A small pinion folds the side of a robot hand's palm through 15°, and this part takes its push to the folding frame. The frame's wall has a round hub on the fold axis, 10 mm in diameter and 3 mm high; the pinion has 16 teeth of module 0.4, runs on a parallel axis 14.4 mm away and covers 0.25 to 3.05 mm from the wall, where a bearing's flange also begins. A rib on the wall leaves 7.4 mm free to one side of the axis. The torque is 0.45 N m lasting and 0.78 N m for seconds, greased, indoors, and 300 are needed a year.

A centre distance of 14.4 mm at module 0.4 asks for 56 teeth on the full circle. A 15° swing moves only 15 / 6.43 = 2.3 of them past the pinion, so the part keeps an arc of eight and stays narrow beside the rib.

At the peak the teeth carry 0.78 / 0.0112 = 70 N. They are hobbed in 16MnCr5 and case-hardened. The blank is milled 3 mm thick, level with the hub.

The 10.05 mm bore is ground after hardening and centres the teeth on the hub. One countersunk M2 screw at 7.8 mm radius keeps the sector from turning; it sees 0.78 / 0.0078 = 100 N. At that radius its 4.5 mm countersink still leaves metal toward both the bore and the tooth roots.

The part in build123d (millimetres):

```python
"""Fold sector. The origin is on the fold axis, in the face away from the frame's wall; Z points to the wall."""

import math
from functools import cache
from typing import NamedTuple
from build123d import *

Z = Vector(0, 0, 1)
CUT, KEEP = Mode.SUBTRACT, Mode.INTERSECT
PRESSURE_ANGLE = 20
SPUR_BACKLASH = 0.08
SPUR_MODULE = 0.4
SPUR_TEETH = 16
SECTOR_TEETH = 56
BORE_PLAY = 0.05
PITCH = {1.2: 0.25, 1.6: 0.35, 2: 0.4, 2.5: 0.45, 3: 0.5, 6: 1}
CLEARANCE = {1.2: 1.3, 1.6: 1.8, 2: 2.2, 2.2: 2.4, 2.5: 2.7, 3: 3.4}
SUNK_HEAD = {1.2: 2.6, 1.6: 3.6, 2: 4.48, 2.5: 5.6, 3: 6.72}
FOLD_CENTRES = SPUR_MODULE * (SPUR_TEETH + SECTOR_TEETH) / 2
SECTOR_THICK, SECTOR_SCREW, SECTOR_EYE, FOLD_HUB = 3, 7.8, 6.4, 10


def boss(d, start, way, length, mode=Mode.ADD):
    add(Solid.make_cylinder(d / 2, length, Plane(Vector(start), z_dir=way)), mode=mode)


def bore(d, start, way, depth, lead=0.0):
    """A round hole, with a lead-in or countersink of that width at its mouth."""
    boss(d, start, way, depth, CUT)
    if lead:
        add(Solid.make_cone(d / 2 + lead, d / 2, lead, Plane(Vector(start), z_dir=way)), mode=CUT)


class Hole(NamedTuple):
    at: Vector
    along: Vector
    d: float
    depth: float
    fit: str = "drill"  # or ream, tap, blind tap, seat
    sink: float = 0  # diameter of the countersink
    recess: float = 0  # how deep the countersink lies


def sunk(at, along, thread, depth, recess=0.0):
    """The hole for a countersunk screw."""
    return Hole(Vector(at), along, CLEARANCE[thread], depth, sink=round(SUNK_HEAD[thread] + 0.03, 1), recess=recess)


def drill(holes):
    for hole in holes:
        bore(hole.d, hole.at, hole.along, hole.depth)
        if hole.fit == "blind tap":
            bore(hole.d - PITCH[hole.d], hole.at, hole.along, hole.depth + 2 * PITCH[hole.d])
        if hole.recess:
            bore(hole.sink, hole.at, hole.along, hole.recess)
        if hole.sink:
            bore(hole.d, hole.at + hole.along * hole.recess, hole.along, 0.1, (hole.sink - hole.d) / 2)


def along_z(sketch, z0, z1, mode=Mode.ADD, at=Location()):
    extrude(at * (Plane.XY.offset(z0) * sketch), z1 - z0, dir=way_of(at, Z), mode=mode)


def polar(radius, angle):
    return radius * math.cos(math.radians(angle)), radius * math.sin(math.radians(angle))


def lug(radius, length, half=None):
    """A round end about the origin, on an arm of that length and half width along the sketch's first axis."""
    with BuildSketch() as sketch:
        Circle(radius)
        with Locations((length / 2, 0)):
            Rectangle(abs(length), 2 * (half or radius))
    return sketch.sketch


def point_of(frame, *point):
    return (frame * Pos(Vector(*point))).position


def way_of(frame, way):
    return point_of(frame, way) - frame.position


FLANK = (-1, -0.8, -0.6, -0.3, 0, 0.4, 0.8, 1.1)  # heights on a flank, in modules


def tooth_gap(flank, module):
    """The gap between a flank and its mirror image, with a fully rounded root; x is radial."""
    other = [(x, -y) for x, y in flank]
    sides = [Edge.make_spline([Vector(point) for point in points]) for points in (flank, other)]
    mouth = Wire.make_polygon([flank[-1], (flank[-1][0] + 0.3 * module, 0), other[-1]], close=False)
    return Wire([sides[0], *mouth.edges(), sides[1], Edge.make_tangent_arc(flank[0], -(sides[0] % 0), other[0])])


def spur_flank(teeth):
    pitch, angle = SPUR_MODULE * teeth / 2, math.radians(PRESSURE_ANGLE)
    gap = (math.pi / 2 + SPUR_BACKLASH / 2 / SPUR_MODULE) / teeth
    for radius in (pitch + height * SPUR_MODULE for height in FLANK):
        roll = math.acos(min(pitch * math.cos(angle) / radius, 1))
        yield polar(radius, math.degrees(gap + math.tan(roll) - roll - math.tan(angle) + angle))


def spur_teeth(teeth, width, gaps=None):
    gap = Solid.extrude(Face(tooth_gap(list(spur_flank(teeth)), SPUR_MODULE)), Z * width)
    add([Rot(0, 0, 360 * k / teeth) * gap for k in gaps or range(teeth)], mode=CUT)


def sector_outline():
    with BuildSketch() as sketch:
        add(lug(SECTOR_EYE, FOLD_CENTRES, 4.8))
        Circle(SPUR_MODULE * (SECTOR_TEETH + 2) / 2, mode=KEEP)
    return sketch.sketch


SECTOR_HOLES = [Hole(Vector(0, 0, 0), Z, FOLD_HUB + BORE_PLAY, SECTOR_THICK, "ream"), sunk((SECTOR_SCREW, 0, 0), Z, 2, SECTOR_THICK)]


@cache
def make_fold_sector():
    with BuildPart() as part:
        along_z(sector_outline(), 0, SECTOR_THICK)
        spur_teeth(SECTOR_TEETH, SECTOR_THICK, range(-4, 5))
        drill(SECTOR_HOLES)
    return part.part


result = make_fold_sector()
```
